A robot's screen mast stands in an opening of the white plastic deck rim. One piece fills that opening, and the mast stands on it. Datum: mast centre, mm; front is negative.

- Opening: 374 wide, from 28 behind to 22.5 ahead, front edge bowed R1282.5, corners R6.5.
- Below: a flat steel deck, 3 below the rim's top. The piece finishes flush with the rim.
- Above: the mast's end, 192 x 38. Four M8 bolts at (±68,±10) come up through the deck and this piece into the mast.
- A cable with its plug passes through 22 at the centre.
- The deck has M4 threads at (±134,2).
- A push at the screen bends the mast's foot with 131 N m, and the bolts must stay tight for years.
- White, visible. 500 a year.

This looks like trim, but it lies in the mast's clamped joint. A plastic piece would creep under the M8 bolts, and the mast would work loose. So it is aluminium 5052 sheet, 3 mm thick, which fills the height from the deck to the rim's top exactly.

It is laser cut to the opening's outline with 0.5 mm of play all round: 373 wide, from 27.5 behind the mast's centre to 22 ahead, with corners of R6. The play takes up the spread of the plastic opening and its shrinking in the cold.

Four 9 mm holes pass the mast's bolts, and a 22 mm hole passes the cable. Two M4 screws through 4.5 mm holes hold the ends down, 134 to each side, where the mast doesn't press on them. White powder coating matches the rim. But the coat is plastic too, and would creep under the bolts. So the underside stays bare, and the top is masked to the mast's outline, 192 x 38 with corners of R7. The deck and the mast's end must be bare where they are clamped, too.

The model, in CadQuery:

```python
"""Foot cover. The origin is the middle of the chassis, 400 behind the mast's centre; Z = 0 is the underside."""

import math
import cadquery as cq

HALF_L = 440
BOW_R = 1300
SIDES = (1, -1)
FORMED_T = 3
FOOT_COVER_W, FOOT_COVER_BACK, FOOT_COVER_INSET = 374, -372, 17.5
FOOT_COVER_SCREWS = [(s * 134, -398) for s in SIDES]
MAST_Y = -400
MAST_PORTS = [(sx * 68, sy * 10) for sx in SIDES for sy in SIDES]
LOOM_D = 22
CLEAR = {3: 3.4, 4: 4.5, 5: 5.5, 6: 6.6, 8: 9}


def around(origin, points):
    return [(origin[0] + x, origin[1] + y) for x, y in points]


def foot_cover_blank(play):
    """The cover without its holes: straight at the back and sides, bowed along the chassis end."""
    inset = FOOT_COVER_INSET + play
    side = FOOT_COVER_W / 2 - play
    back = FOOT_COVER_BACK - play
    bow_y = BOW_R - HALF_L - math.sqrt((BOW_R - inset) ** 2 - side**2)
    return (
        cq.Workplane("XY")
        .moveTo(-side, back)
        .lineTo(-side, bow_y)
        .threePointArc((0, inset - HALF_L), (side, bow_y))
        .lineTo(side, back)
        .close()
        .extrude(FORMED_T)
        .edges("|Z")
        .fillet(6.5 - play)
    )


cover = (
    foot_cover_blank(0.5)
    .faces(">Z")
    .workplane(origin=(0, 0, 0))
    # The mast's bolts and its loom
    .pushPoints(around((0, MAST_Y), MAST_PORTS))
    .hole(CLEAR[8])
    .pushPoints([(0, MAST_Y)])
    .hole(LOOM_D)
    .pushPoints(FOOT_COVER_SCREWS)
    .hole(CLEAR[4])
)

result = cover
```
